A small camera watches the jaws of a disposal robot from above the gripper's motor tube. Design its housing body; 25 a year.

Zero is the shoulder where the front ring seats, z toward the view.
- Front ring: 44 mm outside, thread M40 × 1 engaging from 2 to 7, window at 11.5. A 38 × 1.5 O-ring seals it just ahead of the shoulder.
- Camera module: 34 mm diameter, 13.5 mm long, its back at z = -2.
- Holding clamp: 42 mm bore, from -23 to -9.
- Cable gland at the back, M10 × 1.5 with 5 mm of thread. The cable needs some 40 mm behind the camera for its slack.
- The motor tube's surface lies 29 mm from our axis.

Rain, dust and knocks; the load is only the camera's own weight.

Every piece that joins it is round and on one axis, so the body is a single turned piece of 6061, anodised black.

The clamp asks for 41.95 mm outside. Ahead of it a 44 mm collar, 6 mm long, matches the front ring and gives it a shoulder. It starts 3 mm clear of the clamp and leaves 7 mm to the motor tube.

In front stands the M40 × 1 thread. Its 2 mm run-out relief, 38.4 mm in diameter, doubles as the O-ring's seat, so no separate groove is needed.

The camera sits in a 34.2 mm recess, on the step to a 32 mm bore. That bore runs 40 mm back and takes the cable's slack. The 5 mm wall is far more than the weight asks, but it stands knocks. The back is closed by 6 mm of metal, enough for the gland's 5 mm of thread.

The model, in build123d:

```python
"""Grip camera barrel."""

from build123d import *

LEAD_IN = 0.4
RUN = 0.05  # play of running and clamped fits, on the diameter
GLAND_THREAD = 10
GRIP_CAMERA_LENGTH = 48
POD_D = 44
POD_THREAD = 40
MODULE_SEAT = -2


def outline(points, mode=Mode.ADD):
    area = sum(a[0] * b[1] - a[1] * b[0] for a, b in zip(points, [*points[1:], points[0]]))
    Polygon(*(points if area > 0 else points[::-1]), align=None, mode=mode)


def half_section(start, outside, inside=(), edge=LEAD_IN):
    """A turned piece from z = start: outside and inside are runs of (diameter, z where it ends). Proud corners are chamfered."""
    def stairs(runs):
        starts = [start, *(z for _, z in runs)]
        return [p for (d, z1), z0 in zip(runs, starts) for p in (Vector(d / 2, z0), Vector(d / 2, z1))]

    plain = stairs(outside) + stairs(inside or [(0, outside[-1][1])])[::-1]
    points = []
    for before, here, after in zip([plain[-1], *plain], plain, [*plain[1:], plain[0]]):
        arrive, leave = here - before, after - here
        if edge and here.X > 0 and arrive.cross(leave).Z > 0 and min(arrive.length, leave.length) > 2.4 * edge:
            points += [here - arrive.normalized() * edge, here + leave.normalized() * edge]
        else:
            points.append(here)
    with BuildSketch(Plane.XZ) as half:
        outline([(p.X, p.Y) for p in points])
    return half.sketch


def turned(start, outside, inside=(), edge=LEAD_IN):
    revolve(half_section(start, outside, inside, edge), Axis.Z)


def pod_nose(thread):
    """A fine thread of pitch 1; its relief holds the O-ring."""
    return [(thread - 1.6, 2), (thread, 8)]


with BuildPart() as barrel:
    turned(-GRIP_CAMERA_LENGTH, [(42 - RUN, -6), (POD_D, 0), *pod_nose(POD_THREAD)], [(GLAND_THREAD, 6 - GRIP_CAMERA_LENGTH), (32, MODULE_SEAT), (34.2, 8)])

result = barrel.part
```
